A steel carriage moves up and down with a pin that has its own close guides. Two rods only stop the carriage from turning, and each needs a bearing surface in it.

- Carriage: a 10 mm thick plate with 12 mm holes. Their centres are 34 mm from the pin's axis and 60 mm from each other.
- Rods: hardened and ground, 8 mm.
- The rods must never guide the pin sideways, even with their positions off by 0.2 mm.
- Turning by half a degree either way is harmless.
- Buffers press on the plate's top face round the holes, so nothing may stand above it.
- Side load about 25 N if one rod takes it all, stroke 50 mm, 250,000 double strokes, dry and dusty.
- 1,000 pieces a year.

The trap here is a good fit. The pin already has close guides, and tight rods would fight them. The bore is therefore 8.6 mm, which leaves 0.3 mm all round and so absorbs a 0.2 mm error in position. The carriage can then turn by 0.3 / 34, about half a degree either way, which is allowed.

Phosphor bronze runs on hardened steel without lubrication at this load: 25 / (8 x 10) = 0.3 MPa.

The outside is 12.04 mm, a press fit in the 12 mm hole, so no collar or adhesive is needed. The length is 10 mm, flush with the plate on both faces, which keeps it out of the buffers' way. The wall comes to 1.7 mm.

Each bush is turned, drilled and reamed from bar in one chucking, then faced where it was parted. Edges are broken by 0.4 mm, which helps pressing in.

The model, in FreeCAD:

```python
"""Slider bush."""

import FreeCAD as App
import Part
from FreeCAD import Vector

EDGE = 0.4  # broken edges
ROD_D = 8
SLIDER_PLAY = 0.6  # the rods only keep the slider from turning; the pin's bushes guide it
SLIDER_T = 10
SLIDER_BUSH_D, SLIDER_BUSH_PRESS = 12, 0.04


def face_edges(part, thickness):
    """The edges of a plate's two faces."""
    return [
        e for e in part.Edges
        if abs(e.CenterOfMass.z) < 1e-4 or abs(e.CenterOfMass.z - thickness) < 1e-4
    ]


bush = Part.makeCylinder((SLIDER_BUSH_D + SLIDER_BUSH_PRESS) / 2, SLIDER_T)
hole = Part.makeCylinder((ROD_D + SLIDER_PLAY) / 2, SLIDER_T + 2, Vector(0, 0, -1))
bush = bush.cut(hole)
bush = bush.makeChamfer(EDGE, face_edges(bush, SLIDER_T))

result = bush
Part.show(result)
```
